A child bends the toy robot's right elbow by hand, and the forearm, ending in a closed fist about 20 mm from the joint, must stay where it is left. The upper arm offers a post along the elbow's axis, 3.5 mm at the root and 4 long, pointing toward the robot from a flat lug; a 3.5 × 1 O-ring lies round its root, to be squeezed to 0.8 against the lug, and a 1.7 mm screw with a 4.8 washer head seats on the post's end. Above the axis, a block 7.8 wide has its underside 2.2 over the axis, hollowed to a radius of 3.7 about it, and its two lower corners should stop the forearm at 4 and 86 degrees below square; the joint must bear 10 N, the fist carries nothing, and 200,000 are made yearly for indoor play.

The fist carries nothing, so the forearm can be hollow. It is moulded in ABS with walls of about 1.2 and cored out from the side that faces the body, where the opening is least seen.

The bore is 3.6 on the 3.5 post. At the lug, a seat 6 across and 0.7 deep holds the O-ring; with 0.1 of running gap that makes the 0.8 asked for. The screw's washer sits in a 5.2 recess on the other side, and the ring pushes the arm against it.

The knuckle is round, 3.6 in radius, so it turns in the block's hollow. The forearm's upper edge, 2.45 above the axis, meets the block's front corner, at the rim of the hollow, about 4 degrees below square. A heel below the knuckle reaches 2.4 behind the axis and meets the rear corner in the same way at about 86, when the arm hangs nearly straight. Both touch beside the lug, where draft has taken 0.07 off them; further in, the block's own draft keeps it clear. An edge at 2.4 would stop the arm at about 3 degrees, and a heel of 2.1 at about 89.

The fist is 7.6 high, with finger grooves, a cuff seam and a thumb that reaches inward. All of them are formed along the one pull.

The part in build123d (millimetres):

```python
"""Forearm right. The origin lies on the elbow's axis, 9.3 from the lug's face toward the robot; the lug is toward -x, the fist points to -y, and z is up when the forearm is square."""

import math
from build123d import *

WALL = 1.2
DRAFT = 0.7
PLAY = 0.1
LEAD_IN = 0.3
COLLAR_D = 4.8
ARM_X = (3.7, 9.3)
KNUCKLE_R = 3.6
HEEL = 2.4
PIVOT_D, PIVOT_L = 3.5, 4  # the post of shoulder and elbow, on which a washer-head screw seats
RING_GAP = 0.8
RING_SEAT = 6
FOREARM, FIST, FIST_L, FIST_X, FINGERS = (-3.6, 2.45), (-4.4, 3.2), (11, 20), 11, 1.4


def step(start, length, angle):
    return start[0] + length * math.cos(math.radians(angle)), start[1] + length * math.sin(math.radians(angle))


def slope(angle):
    return math.tan(math.radians(angle))


def post(at, way, d, length, draft=0.5):
    """A round boss or hole, d across at its start, that widens along way."""
    plane = Plane(at, z_dir=way)
    return Solid.make_cone(d / 2, d / 2 + length * slope(draft), length, plane) if draft else Solid.make_cylinder(d / 2, length, plane)


def mouth(at, way, d, size=LEAD_IN):
    """The lead-in of a hole, d across, that starts at a face and runs along way."""
    return Solid.make_cone(d / 2 + size + 0.05, d / 2 - 0.05, size + 0.1, Plane(at, z_dir=way).offset(-0.05))


def arm_bore(at, way):
    """From a face that turns PLAY clear of its neighbour: the O-ring's seat, and the bore for the post."""
    at, way = Vector(at), Vector(way)
    seat = at + way * (RING_GAP - PLAY)
    return [post(seat, -way, RING_SEAT, 1, 0), post(at + way * PIVOT_L, -way, PIVOT_D + PLAY, PIVOT_L), mouth(seat, way, PIVOT_D + PLAY, 0.2)]


def make_forearm_left():
    """About the elbow, pointing to -y; cored out from the inner side."""
    inner, outer = ARM_X
    side, (low, high), (cuff, tip) = Plane.YZ.offset(inner), FIST, FIST_L
    with BuildPart() as fist:
        with BuildSketch(side):
            with Locations((-(cuff + tip) / 2, (low + high) / 2)):
                RectangleRounded(tip - cuff, high - low, 0.5)
        extrude(amount=FIST_X - inner, taper=DRAFT)
        chamfer(fist.faces().sort_by(Axis.X)[-1].edges(), 0.4)
        with BuildSketch(Plane.YZ.offset(FIST_X)):
            with Locations((-cuff - 5.2, (low + high) / 2)):
                RectangleRounded(2, 4.6, 0.7)
        extrude(amount=0.8)
        fillet(fist.faces().sort_by(Axis.X)[-1].edges(), 0.3)
        with BuildSketch(Plane.YZ.offset(FIST_X - 0.25)):  # seam of the cuff
            with Locations((-cuff - 2.2, 0)):
                Rectangle(0.5, 12)
        extrude(amount=1, mode=Mode.SUBTRACT)
        with BuildSketch(Plane.YZ.offset(FIST_X - 2.8)):  # knuckle grooves
            with Locations((-cuff - 5.2, high)):
                with GridLocations(2, 0, 3, 1):
                    Rectangle(0.7, 0.7)
        extrude(amount=3, mode=Mode.SUBTRACT)
        with BuildSketch(Plane.YZ.offset(FIST_X - 0.35)):  # which run over the edge
            with Locations((-cuff - 5.2, high)):
                with GridLocations(2, 0, 3, 1):
                    SlotOverall(2.4, 0.66, 90)
        extrude(amount=1, mode=Mode.SUBTRACT)
    with BuildPart() as fingers:
        with BuildSketch(side):
            with Locations((-tip - FINGERS / 2 + 0.6, (low + high) / 2)):
                RectangleRounded(FINGERS + 1.2, high - low - 0.3, 0.7)
        extrude(amount=FIST_X - inner - 1.2, taper=DRAFT)
        fillet(fingers.faces().sort_by(Axis.X)[-1].edges(), 0.5)
    with BuildPart() as arm:
        with BuildSketch(side):
            Circle(KNUCKLE_R)
            with Locations((0, FOREARM[0] + 0.02)):
                Rectangle(cuff + 1, FOREARM[1] - FOREARM[0], align=(Align.MAX, Align.MIN))
            Polygon((-1, 0), (-1, FOREARM[0] + 0.02), (HEEL, FOREARM[0] + 0.02), step((0, 0), KNUCKLE_R - 0.1, -45), align=None)  # the heel stops the arm when it is straight
        extrude(amount=outer - inner - PLAY, taper=DRAFT)
        add([fist.part, fingers.part])
        with BuildSketch(side):  # thumb and the lower finger, which reach inward
            for z in (high - 0.62, low + 0.62):
                with Locations((-cuff - 2.6, z)):
                    Rectangle(4.6, WALL)
        extrude(amount=-1.3)
        with BuildSketch(side):  # the first finger, bent along the top and front edges
            Polygon((-cuff - 4, high - 0.1), (-tip + 0.3, high - 0.1), (-tip - 0.4, high - 0.8), (-tip - 0.4, low + 1.8),
                    (-tip + 0.75, low + 1.8), (-tip + 0.75, high - 1.2), (-cuff - 4, high - 1.2), align=None)
        extrude(amount=-0.8)
        with BuildSketch(Plane.YZ.offset(inner - 1.3)):
            with Locations((-cuff - 2.6, high + 0.2)):
                Rectangle(4.6, 0.7)
        extrude(amount=2.9)
        with BuildSketch(side.offset(-0.01)):
            Circle(KNUCKLE_R - WALL)
            with Locations((0, FOREARM[0] + WALL + 0.05)):
                Rectangle(cuff + 2, FOREARM[1] - FOREARM[0] - 2 * WALL - 0.1, align=(Align.MAX, Align.MIN))
            with Locations((-(cuff + tip) / 2 - 0.2, (low + high) / 2)):
                RectangleRounded(tip - cuff - 2, high - low - 2 * WALL - 0.1, 0.4)
        extrude(amount=outer - inner - WALL, taper=DRAFT, mode=Mode.SUBTRACT)
        with BuildSketch(side.offset(1)):  # the fist is cored deeper
            with Locations((-(cuff + tip) / 2 - 0.2, (low + high) / 2)):
                RectangleRounded(tip - cuff - 2.6, high - low - 2 * WALL - 0.7, 0.4)
        extrude(amount=FIST_X - inner - 1 - WALL, taper=DRAFT, mode=Mode.SUBTRACT)
        with BuildSketch(Plane.YZ.offset(FIST_X - WALL + 0.1)):  # the thumb's two hooked tips; they run on inside as ribs
            with Locations((-cuff - 2.6, high - 1.5)):
                with GridLocations(3.5, 0, 2, 1):
                    Rectangle(1, 1.8)
        extrude(amount=inner - 1.25 - FIST_X + WALL - 0.1, taper=0.5)
        seat = (outer - PIVOT_L, 0, 0)
        add(post(seat, (1, 0, 0), 2 * KNUCKLE_R - 1.6, PIVOT_L - 0.6))
        add([post(seat, (-1, 0, 0), COLLAR_D + 0.4, 2), *arm_bore((outer - PLAY, 0, 0), (-1, 0, 0))], mode=Mode.SUBTRACT)
    return arm.part


part = make_forearm_left()
plane = Plane.YZ

with BuildPart() as other:
    add(part.mirror(plane))

result = other.part
```
